- A robot drive must lock without play for work and come free for hand guiding. This sliding part must do both. Peak torque 200 N m.
- Datum: the middle plane of the meshing teeth; z away from the output shaft.
- Output shaft: a toothed face between 62 and 76 mm diameter. Its teeth will match this part's. A 16 mm pin runs from it along the axis into the carrier.
- Carrier: its face lies at z = 21. Four 10 mm guide pins on a 46 mm circle run with 0.04 mm of play in bronze bushes, 12 mm outside and 12 long, that sit in this part.
- Two springs, 12 mm outside and 29 long as fitted, on a 44 mm circle, sunk 12 mm into the carrier. Together they press with 245 N.
- A piston, 78 to 98 mm, ends at z = 11 and pushes this part 4 mm toward the carrier.
- A proximity switch, range 0.8 mm, looks inward from radius 44.5 at z = 19. It must see this part only when released.
- The case leaves 91 mm diameter. 150 a year.

Play and release pull against each other, and between the teeth the flanks settle it. They lean 4°, so the springs wedge the teeth tight. At 200 N m the teeth carry 5.8 kN at 34.5 mm radius, which pushes them apart with 5.8 x tan 4° = 0.4 kN. Friction of 0.1 already holds 0.58 kN.

The flanks cannot take up the play of the guide pins. At 23 mm radius, 0.04 mm in the bushes would let the drive turn by 0.1°. The bushes are therefore bought with 0.1 mm left in the bore, pressed in and sized in place to their own pins, with 0.01 mm of play at most. The pins are then glued into the carrier with this ring as their gauge, so that all four still slide. 0.025° remains. The need is still missed by that much, since pins that slide must have some play, and the buyer must be asked about it before any ring is made.

There are 34 teeth, about 170 N each, with 30° roofs that lead them into a gap. Where two ridges meet, in about one place in ten, they stay out until the drive turns a little. They mesh 3.6 mm deep, so a 4 mm lift frees them.

An 88 mm flange, 4 mm thick, starts at z = 12, 1 mm off the piston. Released, it stands before the switch with 0.5 mm of gap; in mesh it lies clear of it.

A 20 mm bore clears the central pin and leaves 7 mm of metal inside each bush seat. The spring pockets are 12 mm deep.

The ring is turned from 42CrMo4 and milled; the teeth are hardened, then the bush seats ground.

CAD program (CadQuery, mm):

```python
"""Large clutch ring. Slides on the carrier's four pins; two springs press it into the output shaft's teeth.
Here z = 0 is the drive's mounting face and z points toward the output shaft: the brief's datum lies at z = -36, and its z runs the other way."""

import math
import cadquery as cq

EDGE = 0.5
TEETH_Z = -34
PISTON_Z = -47
SLIDER_Z = -52
DOG_H = 4
POCKET = 12
DOG_FLANK, DOG_ROOF, DOG_RIDGE, DOG_GAP = 4, 30, 0.3, 0.2
dogs, piston, pins, spring = (62, 76), (78, 88, 98), (23, 10), (12, 2, 22)
teeth = 34


def dog():
    """One clutch tooth along x, about its pitch plane. Its roof leads it into a gap unless two ridges meet;
    its flanks lean less than their angle of friction, so the springs wedge out all play between the teeth and no torque parts them."""
    tip, eave = DOG_H / 2 - DOG_GAP, 3
    half = [(DOG_RIDGE / 2, tip), (DOG_RIDGE / 2 + eave, tip - eave * math.tan(math.radians(DOG_ROOF))), (DOG_RIDGE / 2 + eave, -DOG_H)]
    tooth = (
        cq.Workplane("YZ", origin=(dogs[0] / 2 - 2, 0, 0))
        .polyline([*half, *[(-y, z) for y, z in half[::-1]]])
        .close()
        .extrude((dogs[1] - dogs[0]) / 2 + 4)
    )
    turn, lean = math.radians(90 / teeth), math.radians(DOG_FLANK)
    for side in (-1, 1):
        flank = cq.Plane(
            origin=(0, 0, 0),
            xDir=(math.cos(turn), side * math.sin(turn), 0),
            normal=(-math.sin(turn) * math.cos(lean), side * math.cos(turn) * math.cos(lean), math.sin(lean)),
        )
        tooth = tooth.cut(cq.Workplane(flank).rect(100, 100).extrude(10))
    return tooth


def dog_gaps():
    gaps = cq.Workplane("XY").circle((dogs[1] + 1) / 2).extrude(DOG_H / 2, both=True)
    tooth = dog()
    for k in range(teeth):
        gaps = gaps.cut(tooth.rotate((0, 0, 0), (0, 0, 1), (k + 0.5) * 360 / teeth))
    return gaps


stock = 0

root, tip = TEETH_Z - DOG_H, TEETH_Z - DOG_GAP
rim, shoulder = piston[1] / 2, PISTON_Z - 1
inner, outer = dogs[0] / 2, dogs[1] / 2
bore = pins[1]

# the stepped ring, with lead-in chamfers
ring = (
    cq.Workplane("XZ")
    .polyline([
        (bore + EDGE, SLIDER_Z),
        (rim - EDGE, SLIDER_Z),
        (rim, SLIDER_Z + EDGE),
        (rim, shoulder - EDGE),
        (rim - EDGE, shoulder),
        (outer, shoulder),
        (outer, tip - EDGE),
        (outer - EDGE, tip),
        (inner + EDGE, tip),
        (inner, tip - EDGE),
        (inner, root),
        (bore + EDGE, root),
        (bore, root - EDGE),
        (bore, SLIDER_Z + EDGE),
    ])
    .close()
    .revolve(360, (0, 0, 0), (0, 1, 0))
)

ring = ring.cut(dog_gaps().translate((0, 0, TEETH_Z - DOG_H / 2)))

# the bushes in these seats are sized in place to their own pins, with 0.01 of play at most
pin_seats = (
    cq.Workplane("XY", origin=(0, 0, SLIDER_Z))
    .polarArray(pins[0], 45, 360, 4)
    .circle((pins[1] + 2 - stock) / 2)
    .extrude(root - SLIDER_Z)
)
spring_pockets = (
    cq.Workplane("XY", origin=(0, 0, SLIDER_Z))
    .pushPoints([(0, spring[2]), (0, -spring[2])])
    .circle((spring[0] + 1) / 2)
    .extrude(POCKET)
)

result = ring.cut(pin_seats).cut(spring_pockets)
```
